- Carries the steered tail wheel of a survey aircraft behind its fuselage, and springs it.
- Datum: ridge of the belly at the front one of two M5 screws. The second is 26 mm aft. The belly is level and rises 3° to each side.
- Steering axis: vertical, 165 mm aft. It turns in a bush 8 mm outside and 14 long, pressed in from below, with its foot 36 mm below the datum.
- A tiller turns on top of the bush, between 21.9 and 15.9 mm below the datum. Its arms are 8 mm wide and stand across the aircraft. This bracket must stop them at 30° each way.
- Wheel axle: 195 mm aft.
- Load: the tail falls 100 mm, which brings 4.2 J. The force on the wheel is to stay below 300 N.
- Grass, dust, some damp.
- 150 a year.

A stiff arm would meet 4.2 J with a far higher force, so the bracket is itself the spring. At 8 N/mm the peak is √(2 x 8 x 4,200) = 260 N.

I mill it from 7075-T6, which yields near 500 MPa. The leaf is 20 mm wide and tapers from 5.4 to 3.2 mm, so its stress stays between about 400 and 445 MPa all along. Halfway it is 260 x 102 / 59.9 = 443 MPa. That is a thin margin, and a harder drop will set the leaf.

The pad is 7 mm thick for the screws, with a vee on top that fits the belly. At the other end a boss 11 mm high holds the bush, which stands 3 mm above it as a seat for the tiller.

Ahead of the boss a step rises beside the tiller. For arms 8 mm wide meeting a 20 mm leaf at 30°, its face must lie (4 + 10 x sin 30°) / cos 30° = 10.4 mm ahead of the axis.

CAD program (FreeCAD, mm):

```python
"""Tail bracket. A leaf spring of 8 N/mm; the vee of its pad lies on the belly, and its boss carries the tail wheel's bush.

X runs aft, Y to starboard and Z up; the datum, on the belly's ridge at the front screw, lies at (1540, 0, -8)."""

import math
import FreeCAD as App
import Part
from FreeCAD import Vector

PLAY = 0.1  # half of it is left between belly and pad
SKID_Z = -8
CROWN = math.tan(math.radians(3))  # draft of deck and belly from the seam
FORK_X = 1705
LEAF_WIDTH, LEAF_PAD, LEAF_THICK, LEAF_TIP, LEAF_CORNER = 20, (1530, 1575), (7, 5.4, 3.2), (1684, -26), 3  # the tail bracket is a tapered leaf spring
BRACKET_XS = (1540, 1566)
BOSS_TOP = -33
BOSS_FOOT = -44
BUSH = 8
BUSH_LENGTH = 14
TILLER_END = 8
STEERING_LOCK = 30
CLEARANCE = {2.2: 2.5, 2.9: 3.2, 3: 3.4, 4: 4.5, 5: 5.5, 6: 6.6}


def belly_vee():
    """A cutter for all that lies above a vee like the belly's, with its ridge on the x axis."""
    half = LEAF_WIDTH
    points = [(-half, half * CROWN), (0, 0), (half, half * CROWN), (half, 40), (-half, 40)]
    wire = Part.makePolygon([Vector(0, y, z) for y, z in points + points[:1]])
    return Part.Face(wire).extrude(Vector(2 * FORK_X, 0, 0))


def bore(place, diameter, depth=8):
    """A cutter for a hole through a wall."""
    return Part.makeCylinder(diameter / 2, 2 * depth, place - Vector(0, 0, depth))


BRACKET_Z = SKID_Z - PLAY / 2
LOCK_X = FORK_X - (TILLER_END + LEAF_WIDTH * math.sin(math.radians(STEERING_LOCK))) / 2 / math.cos(math.radians(STEERING_LOCK))  # the step that stops the tiller


def leaf():
    """The tail bracket as seen from the side: pad, tapered leaf, step and boss."""
    (front, root), (pad, thick, thin), (tip, low) = LEAF_PAD, LEAF_THICK, LEAF_TIP
    top, rear = BRACKET_Z + LEAF_WIDTH / 2 * CROWN, FORK_X + LEAF_WIDTH / 2
    under = [(tip, low - thin), (root + pad, top + (low - top) * pad / (tip - root) - thick)]
    points = [(front, top), (front, BRACKET_Z - pad), (root - 2, BRACKET_Z - pad), *under[::-1], (LOCK_X, BOSS_FOOT), (rear, BOSS_FOOT), (rear, BOSS_TOP),
              (LOCK_X, BOSS_TOP), (LOCK_X, low), (tip, low), (root, top)]
    wire = Part.makePolygon([Vector(x, -LEAF_WIDTH / 2, z) for x, z in points + points[:1]])
    solid = Part.Face(wire).extrude(Vector(0, LEAF_WIDTH, 0))
    for (x, z), radius in (((LOCK_X, BOSS_TOP), LEAF_CORNER), (under[0], 3 * LEAF_CORNER), (under[1], 10 * LEAF_CORNER)):
        corner = Vector(x, 0, z)
        edge = min(solid.Edges, key=lambda e: e.CenterOfMass.distanceToPoint(corner))
        solid = solid.makeFillet(radius, [edge])
    return solid


bracket = leaf()
bracket = bracket.cut(belly_vee().translated(Vector(0, 0, BRACKET_Z)))
for x in BRACKET_XS:
    bracket = bracket.cut(bore(Vector(x, 0, BRACKET_Z), CLEARANCE[5], LEAF_THICK[0] + 1))
bracket = bracket.cut(bore(Vector(FORK_X, 0, BOSS_FOOT), BUSH, BUSH_LENGTH))

result = bracket
Part.show(result)
```
